Design the sliding inner member of a steering shaft, 20,000 a year, for 100 N m and 300 N m once. It moves 100 mm in a tube with a double-D bore of 19.15 by 14.1 mm. Distances run from its tip. A yoke, its seat a 19 by 13.95 mm double-D, is pressed and welded on from 255 to 274 mm. A stop in the tube's lower flat, 5 mm across and 1.2 high, stands at 108 mm with the shaft in and at 8 mm with it out; the tube's mouth is then at 122 mm, and no recess may pass it. Pushed in, the first 14 mm enter a zone where welding has drawn the bore in by up to 0.16 mm. The shaft also carries a moulded nylon bearing, 28 mm long, and a bowed spring, 12 mm wide and 48 long, that needs 2.45 mm between its seat and the tube's upper wall.

The member is a 274 mm double-D of 19.05 by 14 mm: 0.1 mm free in the tube and 0.05 mm tight in the yoke. Bright 16MnCr5 bar is strong as drawn, and it is left unhardened so that it can be welded.

- **Nose:** relieved to 18.6 by 13.6 mm for 22 mm, so it passes the narrowed bore. A 4 mm cone leads it in.
- **Neck:** 16.5 by 12.5 mm from 22 to 50 mm, with a shoulder at each end to hold the nylon.
- **Groove:** 6.35 mm wide and 1.7 deep, from 5.5 to 110.5 mm, so its ends meet the stop at both limits. Its floor corners are rounded.
- **Pocket:** 49 mm long in the other flat, from 53.5 to 102.5 mm. It is 2.4 mm deep, and the flat's 0.05 mm clearance makes up 2.45.

Pocket and groove leave 9.9 mm of steel between them. The plain section should start to yield at about 210 N m, so the 300 N m test will leave a set.

The model, in CadQuery:

```python
"""Inner shaft. The neck, the pocket and the stop's groove stay inside the tube over the whole stroke.

The model starts at the tip and runs along +Y. The places from CENTRES to LEAF_AT are measured from a point
112 mm before the tip, with the shaft 20 mm short of fully in.
"""

import cadquery as cq

CENTRES = 414
STAKE_AT = 200
SHAFT_START, BEARING_START, LEAF_AT = 112, 134, 190  # pushed right in, the bearing stays clear of the tube's weld
PUSH_IN, PULL_OUT = 20, 80  # the slide's travel each way
SHAFT_DD = (19.05, 14)
SHAFT_TIP = 28
LEAD_IN = 1
STOP_D = 5
GROOVE_W = 6.35
GROOVE_DEPTH = 1.7
GROOVE_R = 0.762
NOSE_D = 13
NOSE_L = 4
GROOVE_AT, GROOVE_L = STAKE_AT + (PUSH_IN - PULL_OUT) / 2, PUSH_IN + PULL_OUT + STOP_D
SHAFT_NOSE = (18.6, 13.6)  # relieved, to pass where the weld draws the tube's bore in
SHAFT_NECK = (16.5, 12.5)
BEARING_L = 28
POCKET_L, POCKET_DEPTH = 49, 2.4

length, r = CENTRES - SHAFT_TIP - SHAFT_START, SHAFT_DD[0] / 2
nose, neck = SHAFT_NOSE[0] / 2, BEARING_START - SHAFT_START

shaft = (
    cq.Workplane("XY")
    .polyline([(0, 0), (NOSE_D / 2, 0), (nose, NOSE_L), (nose, neck + BEARING_L), (r, neck + BEARING_L + LEAD_IN),
               (r, length), (0, length)])
    .close()
    .revolve(360, (0, 0, 0), (0, 1, 0))
    .intersect(cq.Workplane("XY").box(4 * r, 3 * length, SHAFT_DD[1]))
)

nose_flats = (
    cq.Workplane("XZ")
    .pushPoints([(0, SHAFT_DD[1] / 2), (0, -SHAFT_DD[1] / 2)])
    .rect(4 * r, SHAFT_DD[1] - SHAFT_NOSE[1])
    .extrude(-neck)
)

neck_core = (
    cq.Workplane("XZ", origin=(0, neck, 0))
    .circle(SHAFT_NECK[0] / 2)
    .extrude(-BEARING_L)
    .intersect(cq.Workplane("XY").box(4 * r, 3 * length, SHAFT_NECK[1]))
)
neck_relief = (
    cq.Workplane("XZ", origin=(0, neck, 0))
    .circle(2 * r)
    .extrude(-BEARING_L)
    .cut(neck_core)
)

groove = (
    cq.Workplane("XY", origin=(0, GROOVE_AT - SHAFT_START, -SHAFT_DD[1] / 2))
    .slot2D(GROOVE_L, GROOVE_W, 90)
    .extrude(GROOVE_DEPTH)
    .faces(">Z")
    .edges()
    .fillet(GROOVE_R)
)

pocket = (
    cq.Workplane("XY", origin=(0, LEAF_AT - SHAFT_START, SHAFT_DD[1] / 2))
    .box(4 * r, POCKET_L, 2 * POCKET_DEPTH)
)

result = shaft.cut(nose_flats).cut(neck_relief).cut(groove).cut(pocket)
```
